The trolley of a film lift is kept central in its mast by side rollers, each on a stub pin. You are designing the pin; there are four per machine, so 1,200 a year.

It stands square on a steel web 9.53 mm thick, in a 12 mm hole, and stays there for good. The roller is bought: a ball bearing of 12 mm bore, 8 wide, inside a plastic tyre of 43 mm diameter. The tyre overhangs the bearing by 4 mm toward the web and 2 mm away from it, with a bore of 24 mm at both ends, and must not rub on the web. The roller must come off for replacement with ordinary pliers. It sees up to 200 N square to the pin and turns slowly. Dry, indoors.

The overhanging tyre sets the shape. A collar 6 mm thick and 16 mm across holds the bearing's inner ring off the web, which leaves 2 mm between tyre and web. The bearing sits on a 12 mm journal, turned to g6 so that it slides off by hand, and a standard 12 mm circlip in a groove 8 mm from the collar keeps it there, so plain circlip pliers release it.

On the other side a spigot of 11.95 mm, as long as the web is thick, fills the hole and is welded in. S235 bright bar welds well and is strong enough: 200 N at 10 mm from the web is 2,000 N·mm, and on the spigot's 167 mm³ that is 12 MPa.

All diameters are coaxial, so the pin is one turned piece. At 1,200 a year it suits a bar lathe.

The part in build123d (millimetres):

```python
"""Roller pin. z = 0 is the collar's face under the bearing, the web's face is at z = -6, and the journal points to +z."""

import math
from build123d import *

PLATE10 = 9.53
CIRCLIP = {8: (7.6, 0.9, 0.8), 12: (11.5, 1.1, 1), 20: (19, 1.3, 1.2)}  # DIN 471: groove diameter and width, ring thickness


def outline(*corners):
    """A face from its corners (x, y), or (x, y, radius) where they are rounded."""
    points, ends, edges = [Vector(c[:2]) for c in corners], [], []
    for k, corner in enumerate(corners):
        here = points[k]
        if len(corner) < 3:
            ends.append((here, None, here))
            continue
        back, on = (points[k - 1] - here).normalized(), (points[(k + 1) % len(points)] - here).normalized()
        half = math.radians(back.get_angle(on)) / 2
        leg = corner[2] / math.tan(half)
        ends.append((here + back * leg, here + (back + on).normalized() * (corner[2] / math.sin(half) - corner[2]), here + on * leg))
    for (start, middle, end), following in zip(ends, ends[1:] + ends[:1]):
        if middle is not None:
            edges.append(Edge.make_three_point_arc(start, middle, end))
        if (following[0] - end).length > 1e-6:
            edges.append(Edge.make_line(end, following[0]))
    face = Face(Wire(edges))
    return face if face.normal_at().Z > 0 else -face


def steps(z, *lengths, edge=0.5, inside=False):
    """A turned contour as (diameter, z): it starts at z, each step is (diameter, where it ends), and free edges are chamfered."""
    way, points = -1 if inside else 1, []
    for k, (d, end) in enumerate(lengths):
        opens, closes = k == 0 or way * (d - lengths[k - 1][0]) > 0, k == len(lengths) - 1 or way * (d - lengths[k + 1][0]) > 0
        points += [(d - 2 * way * edge, z), (d, z + edge)] if opens else [(d, z)]
        points += [(d, end - edge), (d - 2 * way * edge, end)] if closes else [(d, end)]
        z = end
    return points


def section(outer, inner=None):
    """Half the section of a turned piece, for a sketch on Plane.XZ."""
    inner = inner or [(0, outer[0][1]), (0, outer[-1][1])]
    return outline(*[(d / 2, z) for d, z in [*outer, *inner[::-1]]])


def groove(d, z, way=1):
    """A circlip's groove in a shaft of d; its flank next to the held part is at z and it runs on along way."""
    root, width, _ = CIRCLIP[d]
    return (root, d, min(z, z + way * width), width)


def cut_grooves(grooves):
    for root, d, z, width in grooves:
        revolve(Plane.XZ * outline((root / 2, z), (d / 2 + 1, z), (d / 2 + 1, z + width), (root / 2, z + width)), Axis.Z, mode=Mode.SUBTRACT)


ROLLER_PIN = steps(-6 - PLATE10, (11.95, -6), (16, 0), (12, 12))
ROLLER_PIN_GROOVES = [groove(12, 8)]
outer = ROLLER_PIN
inner = None
grooves = ROLLER_PIN_GROOVES

with BuildPart() as piece:
    with BuildSketch(Plane.XZ):
        add(section(outer, inner))
    revolve(axis=Axis.Z)
    cut_grooves(grooves)

result = piece.part
```
